The nose wheel of a drone trails behind its steering axis, and this part joins the wheel to the sprung leg above. Datum is the leg's lower end on the steering axis. The leg is a stainless bar of 13.97 mm, and a rubber stop ring 24 mm across rests on top of this part round it. The axle is an M8 × 60 bolt, 39 mm behind and 56 mm below the datum, with a lock nut 9.2 mm high. On it sit the hub and its spacers, 38 mm wide together, inside a tyre of 100 × 32 mm. A hard landing brings 355 N upward and 180 N rearward at the axle. Wet grass, mud and stones are normal. Twenty are needed a year.

Stainless 304 takes mud without paint and can be welded to the stainless leg. One strip of 4.76 mm plate, laser cut and bent twice at 5 mm inside radius, makes the whole fork.

The legs stand 38 mm apart, the width of hub and spacers, which leaves 3 mm each side of the tyre. They sweep back to the axle and end in 10 mm radii round 8.2 mm holes. Hub, spacers, plates and nut use 57 of the bolt's 60 mm.

The crown is 28 mm wide, so the 24 mm rubber ring has a full seat. Its 14 mm hole takes the bar, which is welded in.

The crown is the most heavily loaded part. The axle loads twist each side with about 12 N m, or 64 MPa of shear, where 304 yields at roughly 118 MPa. The tyre clears the crown by about 11 mm.

CAD program (build123d, mm):

```python
"""Nose fork."""

import math
from build123d import *

CLEAR = {2.2: 2.5, 2.5: 2.9, 2.9: 3.3, 3: 3.4, 4: 4.5, 5: 5.5, 6: 6.6, 8: 8.2}  # clearance holes
PITCH = 2  # nose up on the ground
WHEEL_R = 50
WHEELBASE = 962
HUB_WIDTH = 27
SPACER = 5.5
FORK_HALF = HUB_WIDTH / 2 + SPACER
STRUT_X = 1000
NOSE_AXLE = (WHEELBASE * math.cos(math.radians(PITCH)), 0, WHEEL_R - WHEELBASE * math.sin(math.radians(PITCH)))
FORK, FORK_R, FORK_CROWN, FORK_Z, FORK_END = 4.76, 5, 28, 72, 10
BUSH = (14, 16, 15)
PX = (1, 0, 0)
NY = (0, -1, 0)
PZ = (0, 0, 1)
NZ = (0, 0, -1)


def at(point, up=PZ, along=None):
    """A place at point with its z axis along up."""
    along = along or (PZ if abs(Vector(up).normalized().X) > 0.9 else PX)
    up, along = Vector(up).normalized(), Vector(along)
    return Location(Plane(Vector(point), x_dir=along - up * along.dot(up), z_dir=up))


def lines(points):
    return [Edge.make_line(a, b) for a, b in zip(points, points[1:])]


def flat_face(points):
    return Face(Wire(lines([*points, points[0]])))


def drilled(point, way, d, depth):
    return {"at": list(point), "along": list(way), "d": d, "depth": depth}


def drill_cuts(holes):
    """What drill, tap and reamer take away; a drill's depth is that of its point."""
    cuts = []
    for hole in holes:
        start, way, r = Vector(hole["at"]), Vector(hole["along"]), hole.get("ream", hole["d"]) / 2
        point = r / math.tan(math.radians(59))
        mouth = [(hole["tap"] / 2, 0), (hole["tap"] / 2, hole["tap_depth"]), (r, hole["tap_depth"])] if "tap" in hole else [(r, 0)]
        outline = [(0, 0), *mouth, (r, hole["depth"] - point), (0, hole["depth"]), (0, 0)]
        cuts.append(at(start, way) * Solid.revolve(Face(Wire(lines([(x, 0, z) for x, z in outline]))), 360, Axis.Z))
    return cuts


def area(x0, x1, y0, y1):
    x0, x1 = sorted((x0, x1))
    return flat_face([(x0, y0), (x1, y0), (x1, y1), (x0, y1)])


def along(run, thickness, share=1):
    """From a run's start to its end. A run is a flat face that starts on y = 0 with its length, or a bend (x0, x1, inner radius, angle downward)."""
    if len(run) == 2:
        return Pos(0, run[1] * share, 0)
    middle = math.copysign(run[2] + thickness / 2, run[3])
    return Pos(0, 0, -middle) * Rot(-run[3] * share, 0, 0) * Pos(0, 0, middle)


def folded(place, thickness, runs):
    """Strip laid along y from place, its middle on z = 0."""
    solids = []
    for run in runs:
        if len(run) == 2:
            solids.append(place * Pos(0, 0, -thickness / 2) * Solid.extrude(run[0], (0, 0, thickness)))
        else:
            x0, x1, radius, angle = run
            section = flat_face([(x0, 0, -thickness / 2), (x1, 0, -thickness / 2), (x1, 0, thickness / 2), (x0, 0, thickness / 2)])
            solids.append(place * Solid.revolve(section, abs(angle), Axis((0, 0, -math.copysign(radius + thickness / 2, angle)), (-angle, 0, 0))))
        place *= along(run, thickness)
    return solids


FORK_AXLE = (NOSE_AXLE[0] - STRUT_X, FORK_Z - FORK_R - NOSE_AXLE[2])  # in the leg, from the end of the bend
FORK_HOLES = [drilled((FORK_AXLE[0], FORK_HALF + FORK, NOSE_AXLE[2] - FORK_Z), NY, CLEAR[8], 2 * (FORK_HALF + FORK) + 4), drilled((0, 0, FORK), NZ, BUSH[0], FORK + 6)]


def fork_runs():
    x = FORK_CROWN / 2
    with BuildSketch() as leg:
        add(area(-x, x, 0, 8))
        add(flat_face([(-x, 8), (x, 8), (FORK_AXLE[0] + FORK_END * 0.7, FORK_AXLE[1] + FORK_END * 0.7), (FORK_AXLE[0] - FORK_END * 0.8, FORK_AXLE[1] - FORK_END * 0.55)]))
        with Locations(FORK_AXLE):
            Circle(FORK_END)
    return [(area(-x, x, 0, FORK_HALF - FORK_R), FORK_HALF - FORK_R), (-x, x, FORK_R, 90), (leg.sketch.face(), 0)]


with BuildPart() as fork:
    add(folded(Pos(0, 0, FORK / 2), FORK, fork_runs()))
    mirror(about=Plane.XZ)
    add(drill_cuts(FORK_HOLES), mode=Mode.SUBTRACT)

result = fork.part
```
